Gas at 0.8 MPa closes an artificial thumb by drawing a piston back in this cylinder, a million times in its life. The piston is 21.9 mm across and 5 mm thick, with an O-ring groove from 1.5 to 3.5 mm off its back face. It moves 12.7 mm on a 5.95 mm rod that leaves by the front, where a 6 x 1.5 mm O-ring seals it. A screwed lid with an M24 x 0.75 thread, reaching 3.7 mm in, closes the back and holds a return spring. Two side plates, 12 mm apart, grip the front 8 mm with M2 screws 6 mm either side of the axis. The hand's bed is 26.4 mm across. Gas arrives from the side by an M3 banjo fitting 7.4 mm across. Twenty a year.

The bed allows a 26 mm body around a 22 mm bore. The pressurised wall is thinnest under the gas port's flat, at 1.3 mm. The hoop stress there is only 0.8 x 11 / 1.3 = 6.8 MPa, so aluminium will do. Wear matters more, so the bore is reamed and hard-anodised for a million strokes of the seal.

The front 14 mm stays solid around the rod. It holds the rod's O-ring groove, the threads for the side plates and the gas port. Two flats 12 mm apart seat the plates. A 9.5 mm long flat lets the banjo sit square on its washer, and a 2 mm drilling leads from its port into the bore.

The body is 37 mm long, made up of the 14 mm front, 12.7 mm of stroke, the 5 mm piston and about 5 mm for the lid. The thread's relief ends 6.4 mm from the back, so the piston's seal stays about 0.4 mm inside the full bore.

The model, in FreeCAD:

```python
"""Thumb cylinder."""

import FreeCAD as App
import Part
from FreeCAD import Vector

EDGE = 0.3  # lead-in on turned edges
SLIP = 0.05  # clearance of pilots and pistons
PITCH = {2: 0.4, 2.5: 0.45, 3: 0.5}
GLAND = 1.3
BANJO_D = 7.4
BANJO_FLAT, OUTLET_ROOM = BANJO_D + 0.6, 1.5  # a banjo's flat runs on under its outlet, so that it seats on its washer
CYLINDER_D = 26
CYLINDER_BORE = 22
CYLINDER_L = 37
NOSE_L = 8
GLAND_L = 14
ROD_D = 6
FEED_AT = 11.8
FEED_SEAT = 12.3
LID_D = 24
LID_PITCH = 0.75
LID_THREAD = 4
CHEEK_GAP = 12
CHEEK_SCREW_Y = 6
PLUS_Z = Vector(0, 0, 1)


def eased(section, edge=EDGE):
    """The section, drawn anticlockwise, with a chamfer on each square outside corner that isn't marked "sharp"."""
    corners, out = [Vector(p[0] / 2, p[1], 0) for p in section], []
    for k, here in enumerate(corners):
        back, on = corners[k - 1] - here, corners[(k + 1) % len(corners)] - here
        size = min(edge, 0.4 * back.Length, 0.4 * on.Length)
        back, on = back * (1 / back.Length), on * (1 / on.Length)
        square = here.x > 0 and len(section[k]) == 2 and on.cross(back).z > 0.99
        out += [here + back * size, here + on * size] if square else [here]
    return [(round(2 * p.x, 3), round(p.y, 3)) for p in out]


def turned(section):
    """The round piece with this section of diameters and heights."""
    points = [Vector(d / 2, 0, z) for d, z in section]
    face = Part.Face(Part.makePolygon(points + points[:1]))
    return face.revolve(Vector(0, 0, 0), PLUS_Z, 360)


def hole(at, along, d, depth, tap=None, tap_depth=0):
    """The metal that a drilled hole takes away. More: tap (thread) with tap_depth."""
    side = [(tap, 0), (tap, tap_depth), (d, tap_depth)] if tap else [(d, 0)]
    tool = turned([(0, 0), *side, (d, depth), (0, depth + 0.3 * d)])
    tool.Placement = App.Placement(Vector(*at), App.Rotation(PLUS_Z, Vector(*along)))
    return tool


def tapped(at, along, size, length):
    return hole(at, along, round(size - PITCH[size], 2), length + 2 * PITCH[size], tap=size, tap_depth=length)


ROD_SEAL = -11.5
ROD_GROOVE = ROD_D - SLIP + 2 * GLAND
THUMB_CYLINDER = eased([(LID_D, -CYLINDER_L, "sharp"), (CYLINDER_D, -CYLINDER_L), (CYLINDER_D, 0), (ROD_D, 0), (ROD_D, ROD_SEAL + 2, "sharp"), (ROD_GROOVE, ROD_SEAL + 2), (ROD_GROOVE, ROD_SEAL),
                        (ROD_D, ROD_SEAL, "sharp"), (ROD_D, -GLAND_L), (CYLINDER_BORE, -GLAND_L), (CYLINDER_BORE, LID_THREAD + 2.4 - CYLINDER_L),
                        (LID_D - LID_PITCH, LID_THREAD + 1.2 - CYLINDER_L), (LID_D - LID_PITCH, LID_THREAD - CYLINDER_L, "sharp"), (LID_D, LID_THREAD - CYLINDER_L)])
THUMB_CYLINDER_HOLES = [
    *[tapped((y, CHEEK_GAP / 2, -NOSE_L / 2), (0, -1, 0), 2, CHEEK_GAP + 1) for y in (CHEEK_SCREW_Y, -CHEEK_SCREW_Y)],
    tapped((0, -FEED_SEAT, -FEED_AT), (0, 1, 0), 3, 3.6),
    hole((0, 3.7 - FEED_SEAT, -GLAND_L), (0, 0, 1), 2, GLAND_L - FEED_AT)]

cylinder = turned(THUMB_CYLINDER)

# flats for the cheeks
for y in (CHEEK_GAP / 2, -CHEEK_GAP / 2 - CYLINDER_D):
    cylinder = cylinder.cut(Part.makeBox(CYLINDER_D, CYLINDER_D, 2 * NOSE_L, Vector(-CYLINDER_D / 2, y, -NOSE_L)))

# flat for the banjo
flat_l = BANJO_FLAT + OUTLET_ROOM
cylinder = cylinder.cut(Part.makeBox(CYLINDER_D, 2, flat_l,
                                     Vector(-CYLINDER_D / 2, -FEED_SEAT - 2, -FEED_AT - OUTLET_ROOM / 2 - flat_l / 2)))

for tool in THUMB_CYLINDER_HOLES:
    cylinder = cylinder.cut(tool)

result = cylinder.removeSplitter()
Part.show(result)
```
